- Takes in and holds 10 g of dust under a sweeping robot; removed by hand, one way round only.
- Datum: middle of the robot's bin well; heights from the floor.
- Well: 83.4 × 55 mm at 5 mm, 1° draft, roof at 32 mm. Air leaves at the -x end, y = -6, by a duct 34 mm wide from 6.5 to 11 mm.
- Gasket round the mouth: 3 mm wide, underside at 4 mm, to be squeezed 0.5 mm.
- Robot's floor, 5 to 6.6 mm: two slots ending at x = -48.2, y = ±32, 6.6 mm wide; one ending at x = 52.3, 29.6 mm wide, beside an 18 mm finger hollow.
- Filter lid: underside at 25 mm, outline 67.6 × 46.6 mm; barbs 5.6 mm wide reach in to y = ±22.85, 8 mm lower.
- Inlet: 0.85 l/s at 4 m/s, with a bonded rubber lip behind and a flap above.
- Finger force: about 4 N.
- Clear the floor by 2.5 mm.
- 200,000 a year.

The speed fixes the inlet: 0.85 l/s at 4 m/s needs about 210 mm², so the throat is 52 × 4 mm. Its rear wall flares at 60° to carry the lip, and its top at 15.5 mm is the flap's seat.

Round it stands a tray of 68 × 47 mm with its rim at 25 mm, which holds about 50 ml. That leaves 7.7 mm at each end of the well for air coming down from the filter. A low tongue centres the bin and is cut down in front of the duct.

Two toes hook 2.3 mm over the robot's floor at one end. At the other a U-spring, 1.3 mm thick, locks with two square barbs that catch by 1 mm. A finger presses the spring in and lifts the bin by the lip between them. The force of 4 N is to be tested.

ABS gives a springy latch and bonds well to rubber. Two slides in the mould form the pockets for the lid's barbs, which leave 0.9 mm of wall.

The part in build123d (millimetres):

```python
"""Dust bin."""

from math import radians, tan
from build123d import *

WALL = 1.6
RIB = 1.3
BLEND = 0.7
DRAFT, RIB_DRAFT = 1, 0.6  # degrees
BARB = 0.7
SKIRT_Z = 5
FLOOR_Z = SKIRT_Z + WALL
WELL_Y = -14
WELL_W = 83.4
WELL_L = 55
WELL_CORNER = 4
TRAY_W, TRAY_L, TRAY_Z, BIN_Z, BIN_T, BIN_PLAY, TONGUE_Z = 68, 47, 25, 3, 1.5, 0.3, 8
GASKET_W, GASKET_T, GASKET_SQUEEZE = 3, 1.5, 0.5  # soft EPDM foam in a rebate round the well's mouth; 4 N squeeze it
SOLE_Z, REBATE_W = BIN_Z + BIN_T, GASKET_W + 2 * BIN_PLAY
REBATE_Z = SOLE_Z + GASKET_T - GASKET_SQUEEZE
TOE_X = -48.2
TOE_Y = 32
TOE_W = 6
TOE_REACH = 2.3
LATCH_X, LATCH_W, LATCH_Z, LATCH_SPAN, LATCH_CATCH, LATCH_LIP = 52.3, 29, 22, 6, 1, 1.8  # U-spring that locks on the robot's floor, at the end away from the toes
GRIP_W = 18
BARB_W = (LATCH_W - GRIP_W) / 2 - WALL - BIN_PLAY  # of the latch's barbs, beside the hollow's walls
NOZZLE_Y, NOZZLE_W, NOZZLE_L, NOZZLE_Z, THROAT_Y, THROAT_W, THROAT_L = 13, 55.4, 12, 15.5, 10.5, 52, 4
STRIP_Z = 7.5
STRIP_SLOPE = 60
CLIP_Y = 23.55
CLIP_L = 7
CLIP_BARB_W = 6
CLIP_DRAW = 0.25
POCKET_W, POCKET_H, POCKET_DEPTH, POCKET_Z = CLIP_BARB_W + 1, 2.8, BARB, TRAY_Z - CLIP_L - CLIP_DRAW  # for the clips' barbs
DUCT_Y = -20
DUCT_W = 34
DUCT_COVER_T = 1
MIDDLE, SIDES = [(0, 0)], (-1, 1)
CUT = Mode.SUBTRACT


def drafted(plan, z0, z1, mode=Mode.ADD, taper=DRAFT, blend=0):
    """Extrudes a plan from height z0 up or down to z1; it has its size at z0 and narrows from there. blend rounds its edges at z1."""
    with BuildPart(mode=Mode.PRIVATE) as feature:
        extrude(plan, amount=abs(z1 - z0), taper=taper)
        if blend:
            fillet(feature.faces().group_by(Axis.Z)[-1].edges(), blend)
    prism = feature.part
    add((prism if z1 > z0 else prism.mirror(Plane.XY)).moved(Pos(Z=z0)), mode=mode)


def blocks(w, l, spots, z0, z1, mode=Mode.ADD, taper=DRAFT, r=0, turn=0, blend=0):
    """Ribs, boxes or pockets, w along x and l along y, with corners of radius r."""
    with BuildSketch() as plan:
        with Locations(*spots):
            RectangleRounded(w, l, r, rotation=turn) if r else Rectangle(w, l, rotation=turn)
    drafted(plan.sketch, z0, z1, mode, taper, blend)


def well_plan(grow):
    """Outline of the well's mouth, grown outward."""
    with BuildSketch() as plan:
        RectangleRounded(WELL_W + 2 * grow, WELL_L + 2 * grow, WELL_CORNER + grow)
    return plan.sketch


def toe():
    """A lug that leans out from the sole's end and hooks over the base's floor."""
    heel, tip, top = TOE_X + 0.2, TOE_X - TOE_REACH, FLOOR_Z + BIN_T
    with BuildPart() as lug:
        with BuildSketch(Plane.XZ):
            Polygon((heel + 1.7, BIN_Z), (heel, FLOOR_Z), (tip + 0.6, FLOOR_Z), (tip, FLOOR_Z + 0.4), (tip + 0.1, top), (heel + 1, top), (heel + 3.4, BIN_Z), align=None)
        extrude(amount=TOE_W / 2, both=True)
    return lug.part


def latch():
    """A U-spring. Two square barbs on its free leg lock on the base's floor; a finger presses the leg in with 4 N and lifts the bin by the lip between them."""
    leg, riser, tip = LATCH_X - BIN_PLAY, LATCH_X - BIN_PLAY - LATCH_SPAN, LATCH_X + LATCH_CATCH
    slant, bend_z = 0.5, LATCH_Z - RIB
    with BuildPart() as barbs:
        with BuildSketch(Plane.XZ):
            Polygon((leg - 1, FLOOR_Z), (tip, FLOOR_Z), (tip - 0.05, FLOOR_Z + 0.6), (leg - 1, FLOOR_Z + 5.5), align=None)
        extrude(amount=LATCH_W / 2, both=True)
        blocks(LATCH_SPAN, LATCH_W - 2 * BARB_W, [(leg, 0)], LATCH_Z, BIN_Z, CUT, RIB_DRAFT)
    with BuildPart() as spring:
        with BuildSketch(Plane.XZ) as section:
            Polygon((riser, BIN_Z), (riser + RIB, BIN_Z), (riser + RIB + slant, bend_z), (leg - RIB - slant, bend_z), (leg - RIB, BIN_Z), (leg, BIN_Z),
                    (leg, FLOOR_Z), (leg - slant, LATCH_Z), (riser + slant, LATCH_Z), align=None)
            fillet(section.vertices().group_by(Axis.Y)[-2], 0.9)
            fillet(section.vertices().group_by(Axis.Y)[-1], 0.9 + RIB)
        extrude(amount=LATCH_W / 2, both=True)
        add(barbs.part)
        blocks(2 * LATCH_LIP, GRIP_W - 2, [(leg + 0.6, 0)], BIN_Z, BIN_Z + RIB, taper=0, r=1)
        blocks(4 * LATCH_SPAN, LATCH_W, [(leg, 0)], BIN_Z, LATCH_Z + 1, Mode.INTERSECT, RIB_DRAFT)
    return spring.part


nozzle, throat_back = [(0, NOZZLE_Y)], THROAT_Y - THROAT_L / 2
flare = lambda z: throat_back - (STRIP_Z - z) / tan(radians(STRIP_SLOPE))
with BuildPart() as dust_bin:
    with BuildSketch(Plane.XY.offset(BIN_Z)):  # sole: bears on the gasket, and reaches out to the toes and the latch
        add(well_plan(REBATE_W))
        with Locations((TOE_X + 2, 0)):
            RectangleRounded(12, 2 * TOE_Y + TOE_W + 4, 1.5, align=(Align.MIN, Align.CENTER))
        with Locations((LATCH_X - LATCH_SPAN, 0)):
            Rectangle(4, LATCH_W + 2, align=(Align.MAX, Align.CENTER))
    extrude(amount=BIN_T)
    # A tongue centres it in the well and stiffens it; it is low in front of the duct
    drafted(well_plan(-BIN_PLAY), SOLE_Z, TONGUE_Z, taper=3)
    drafted(well_plan(-BIN_PLAY - RIB), TONGUE_Z, SOLE_Z, CUT)
    blocks(6, DUCT_W, [(-WELL_W / 2, DUCT_Y - WELL_Y)], TONGUE_Z, REBATE_Z + DUCT_COVER_T, CUT)
    rib_l = (WELL_W - TRAY_W) / 2
    blocks(rib_l, RIB, [(k * (WELL_W - rib_l - 2) / 2, s * y) for k, y in ((-1, TRAY_L / 2 - WELL_CORNER), (1, GRIP_W / 2)) for s in SIDES],
           SOLE_Z, TONGUE_Z - 0.2, taper=RIB_DRAFT)
    add([toe().moved(Pos(Y=s * TOE_Y)) for s in SIDES])
    add(latch())
    # Tray, with a pocket for each clip of its lid
    blocks(TRAY_W, TRAY_L, MIDDLE, SOLE_Z, TRAY_Z, taper=RIB_DRAFT, r=WELL_CORNER)
    blocks(TRAY_W - 2 * BIN_T, TRAY_L - 2 * BIN_T, MIDDLE, TRAY_Z, SOLE_Z, CUT, RIB_DRAFT, r=WELL_CORNER - BIN_T, blend=BLEND)
    blocks(POCKET_W, 2 * POCKET_DEPTH, [(0, s * CLIP_Y) for s in SIDES], POCKET_Z, POCKET_Z - POCKET_H, CUT, 0)
    # Nozzle: a narrow throat whose rear wall flares out to carry the strip; the land for the flap is cored from below
    blocks(NOZZLE_W, NOZZLE_L, nozzle, SOLE_Z, NOZZLE_Z, r=2.5)
    with BuildSketch(Plane.YZ):
        Polygon((throat_back, SOLE_Z), (throat_back, STRIP_Z + 2 * BIN_T), (flare(SOLE_Z - 2 * BIN_T), SOLE_Z), align=None)
    extrude(amount=NOZZLE_W / 2 - 0.3, both=True)
    blocks(THROAT_W, THROAT_L, [(0, THROAT_Y)], BIN_Z, NOZZLE_Z, CUT, RIB_DRAFT)
    with BuildSketch(Plane.YZ):
        Polygon((flare(BIN_Z), BIN_Z), (THROAT_Y, BIN_Z), (flare(STRIP_Z + 1), STRIP_Z + 1), align=None)
    extrude(amount=THROAT_W / 2 - 0.1, both=True, mode=CUT)
    core_l = NOZZLE_L - THROAT_L - 3 * BIN_T
    blocks(THROAT_W, core_l, [(0, NOZZLE_Y + NOZZLE_L / 2 - BIN_T - core_l / 2)], BIN_Z, NOZZLE_Z - BIN_T, CUT, r=1.2, blend=BLEND)

result = dust_bin.part
```
